- A fixed bowl under the deck of a spin coater. When the removable cup is out for washing, it catches spilt resist, PGMEA and isopropanol above live electrics, and drains them.
- Depths are from the deck's top, radii from the spindle axis, in mm.
- Deck: 304 steel, 1.5 thick, with a 304 opening. The joint must be liquid-tight. The rear wall's inner face is at 171.5.
- The cup hangs inside: 302 across down to 46 deep, then 290 across. Its lowest point is 86 deep at radius 132.
- The tallest electrics under it end 97 deep.
- Centre: a separate steel ring, 89.8 across with a 92 shoulder, stands in the floor; shoulder 70 deep.
- Rear: a drain pipe of 10 outside diameter leaves downward. A hose is pushed on it with 60 N, which a gusset leads into the bowl's side.
- Make 100 a year.

Between the cup's lowest point at 86 mm and the electrics at 97 mm there are 11 mm for a floor that still has to drain. The well is spun from 1 mm 304, which bears the solvents and welds to the deck. A turned mandrel is enough tooling for 100 a year, where drawing dies would not pay. The depth takes two stages with an anneal between.

The floor starts flat at 70 mm depth, where the centre ring's shoulder sits round a 90 mm hole. From there it falls outward at 13° into a gutter of 12 mm radius, 89.9 mm deep. The cup clears this floor by about 2 mm, and the underside stays 6 mm above the electrics.

The 10.2 mm drain hole lies on the gutter's lowest line, at the rear, so little stays behind. The wall is 304 mm inside, flush with the deck opening. A 330 mm flange laps 13 mm under the deck for the tight weld.

CAD program (CadQuery, mm):

```python
"""Well. It stays in the deck when the cup is lifted out, catches spills and keeps hands from the works. The deck's top is z = 0."""

import math

import cadquery as cq

SHEET = 1.5
WELL_D, WELL_FLANGE_D, WELL_DEPTH = 304, 330, 93  # under the cup
WELL_HOLE = 90
WELL_CROWN_D, WELL_CROWN_DEPTH, WELL_GUTTER_R = 104, 70, 12
DRAIN_HOLE = 10.2
SPUN_T, SPUN_R = 1, 2
BOSS_R = 4

DRAIN_Y = WELL_D / 2 - WELL_GUTTER_R

# The floor falls from the crown to the gutter at this angle
SLOPE = math.atan2(WELL_DEPTH - WELL_CROWN_DEPTH, (WELL_D - WELL_CROWN_D) / 2)

# Centres of the bends, as (radius, height)
CROWN_X = WELL_CROWN_D / 2 - BOSS_R * math.tan(SLOPE / 2)
CROWN_Z = -WELL_CROWN_DEPTH - BOSS_R
GUTTER_X = WELL_D / 2 - WELL_GUTTER_R
GUTTER_Z = -WELL_DEPTH + WELL_GUTTER_R * (math.tan(SLOPE) + 1 / math.cos(SLOPE))
LIP_X = WELL_D / 2 + SPUN_R
LIP_Z = -SHEET - SPUN_R


def crown_end(r):
    """Where the crown's bend of radius r meets the sloping floor."""
    return CROWN_X + r * math.sin(SLOPE), CROWN_Z + r * math.cos(SLOPE)


def gutter_start(r):
    """Where the sloping floor meets the gutter's bend of radius r."""
    return GUTTER_X - r * math.sin(SLOPE), GUTTER_Z - r * math.cos(SLOPE)


well = (
    cq.Workplane("XZ")
    # upper face, from the middle hole out to the flange
    .moveTo(WELL_HOLE / 2, -WELL_CROWN_DEPTH)
    .lineTo(CROWN_X, -WELL_CROWN_DEPTH)
    .tangentArcPoint(crown_end(BOSS_R), relative=False)
    .lineTo(*gutter_start(WELL_GUTTER_R))
    .tangentArcPoint((WELL_D / 2, GUTTER_Z), relative=False)
    .lineTo(WELL_D / 2, LIP_Z)
    .tangentArcPoint((LIP_X, -SHEET), relative=False)
    .lineTo(WELL_FLANGE_D / 2, -SHEET)
    # lower face, back to the middle hole
    .lineTo(WELL_FLANGE_D / 2, -SHEET - SPUN_T)
    .lineTo(LIP_X, -SHEET - SPUN_T)
    .tangentArcPoint((WELL_D / 2 + SPUN_T, LIP_Z), relative=False)
    .lineTo(WELL_D / 2 + SPUN_T, GUTTER_Z)
    .tangentArcPoint(gutter_start(WELL_GUTTER_R + SPUN_T), relative=False)
    .lineTo(*crown_end(BOSS_R - SPUN_T))
    .tangentArcPoint((CROWN_X, -WELL_CROWN_DEPTH - SPUN_T), relative=False)
    .lineTo(WELL_HOLE / 2, -WELL_CROWN_DEPTH - SPUN_T)
    .close()
    .revolve(360, (0, 0), (0, 1))
)

drain = cq.Workplane("XY").center(0, DRAIN_Y).circle(DRAIN_HOLE / 2).extrude(-WELL_DEPTH)

result = well.cut(drain)
```
